- Holds one end of a 1.1 kg touch panel in the sloping console of a laboratory machine. An identical piece holds the other end.
- Datum: centre of the panel, and the console's outer face.
- Console: 1.5 mm sheet with a cut-out 258 x 176 mm. The panel's bezel rests on the outer face and takes the push of fingers.
- Panel body: 256 x 174 mm, with its flat back 32 mm behind the datum face.
- Threads in that back: M4, 9 mm deep, at 115 mm to each side and 25 mm above and below centre.
- Load: 5 g knocks in a van, 54 N for the panel, so 27 N per end.
- Dry room air behind the console. It is fitted from inside, by hand.
- 200 a year.

The panel has threads only in its back, while the force has to reach the sheet around the cut-out. A Z-shaped bracket joins the two. One leg lies on the panel's back, a web runs forward beside the body, and a foot bears on the inside of the console.

It is laser cut from 1.5 mm DC01 with two bends, then tumbled and zinc plated. The web's inner face stands 131.5 mm from centre, outside the cut-out's edge at 129 mm, so the whole foot lies behind sheet. The foot reaches out to 145 mm.

The bracket is 74 mm wide, which takes in both threads through 4.5 mm holes. With 27 N at the foot, about 25 mm from the screws, the section through the holes sees 675/24 = 28 MPa. That is far below the steel's yield, so it needs no ribs.

The part in build123d (millimetres):

```python
"""Panel clamp."""

from build123d import *

DOWN = (0, 0, -1)
HANGING = (Align.CENTER, Align.CENTER, Align.MAX)
BOTH = (-1, 1)
CLEAR = {3: 3.4, 4: 4.5, 5: 5.5, 6: 6.6, 8: 9}  # ISO 273 medium
SHEET = 1.5  # also the inside radius of its bends
BEND = 2 * SHEET  # outside radius
PANEL_CUT = (258, 176)
PANEL_DEEP = 32
PANEL_SCREW_X, PANEL_SCREW_Y = 115, 25


def at(way, *points, x=None):
    """Places at these points, with z along way."""
    return [Location(Plane(origin=p, x_dir=x, z_dir=way)) for p in points]


def folded(plane, corners, wall=SHEET, radii=None):
    """The section of a bent sheet. The metal lies to the left of the corners; a bend's inside radius is one wall, or as radii says."""
    points = [Vector(*c) for c in corners]
    ways = [(b - a).normalized() for a, b in zip(points, points[1:])]
    lefts = [Vector(-w.Y, w.X) for w in ways]
    inner = [p + (a + b) * (wall / (1 + a.dot(b))) for p, a, b in zip(points, lefts[:1] + lefts, lefts + lefts[-1:])]
    with BuildSketch(plane) as section:
        Polygon(*points, *inner[::-1], align=None)
        for k in range(1, len(points) - 1):
            radius, outward = (radii or {}).get(k, wall), ways[k - 1].cross(ways[k]).Z > 0
            fillet(section.vertices().sort_by_distance(points[k])[0], radius + wall * outward)
            fillet(section.vertices().sort_by_distance(inner[k])[0], radius + wall * (not outward))
    return section.sketch


def drilled(diameter, depth, way, *points):
    """Holes that open toward way."""
    with Locations(*at(way, *points)):
        Cylinder(diameter / 2, depth, align=HANGING, mode=Mode.SUBTRACT)


web, back = PANEL_CUT[0] / 2 + 4, -PANEL_DEEP - SHEET
with BuildPart() as clamp:
    extrude(folded(Plane.XZ, [(PANEL_SCREW_X - 9, back), (web, back), (web, -BEND), (web + 12, -BEND)]), PANEL_SCREW_Y + 12, both=True)
    drilled(CLEAR[4], SHEET, DOWN, *[(PANEL_SCREW_X, b * PANEL_SCREW_Y, back) for b in BOTH])

result = clamp.part
```
